Please close the underside of a floor-mounted robot's cast base. Cables lie in a loop inside and must be kept from the floor and from dirt.

Datum: the swing axis, x toward the rear. The opening is a circle of 520 mm, joined by a channel up to 182 mm wide that runs back to a sill at x = 534; the casting ends at x = 560. Its underside has M5 threads: six on a 546 mm circle, the first at 30°, and four at x = 400 and 530, y = ±104. That underside stands only 5 mm above the floor, on four pads. Button-head screws are 2.75 mm high. There is no load but a sagging cable. Condensation must be able to run out. 200 a year.

The 5 mm under the casting decides this part. Screw heads take 2.75 mm, so the cover may be 2.25 mm thick at most. A flat 1.9 mm sheet of S235 leaves 0.35 mm under the heads, and folded edges are out of the question.

The outline follows the opening: a 570 mm disc, which laps the circle by 25 mm all round, and a 228 mm wide tongue back to x = 560, which laps the channel by at least 23 mm a side. The screws stand 10 mm or more inside the edge.

Three 4 mm holes along the middle, at x = −200, 200 and 480, let water out of both the round room and the channel. Laser cutting makes outline and holes in one pass without a tool; paint protects the sheet.

The model, in CadQuery:

```python
"""Bottom cover, drawn upside down: z = 0 on the swing axis lies against the casting, and z points to the floor."""

import cadquery as cq

SHEET = 1.9
REAR_BOX_X = 560
BOTTOM_D = 570
BOTTOM_HALF = 114
M5_CLEAR = 5.5
WEEP_HOLES = [(-200, 0), (200, 0), (480, 0)]

rear = (
    cq.Workplane("XY")
    .center(REAR_BOX_X / 2, 0)
    .rect(REAR_BOX_X, 2 * BOTTOM_HALF)
    .extrude(SHEET)
    .edges("|Z")
    .fillet(6)
)

cover = (
    cq.Workplane("XY")
    .circle(BOTTOM_D / 2)
    .extrude(SHEET)
    .union(rear)
    .faces(">Z")
    .workplane(origin=(0, 0, SHEET))
    .polarArray(546 / 2, 30, 360, 6)
    .hole(M5_CLEAR)
    .pushPoints(WEEP_HOLES)
    .hole(4)
    .pushPoints([(x, y) for x in (400, 530) for y in (-104, 104)])
    .hole(M5_CLEAR)
)

result = cover
```
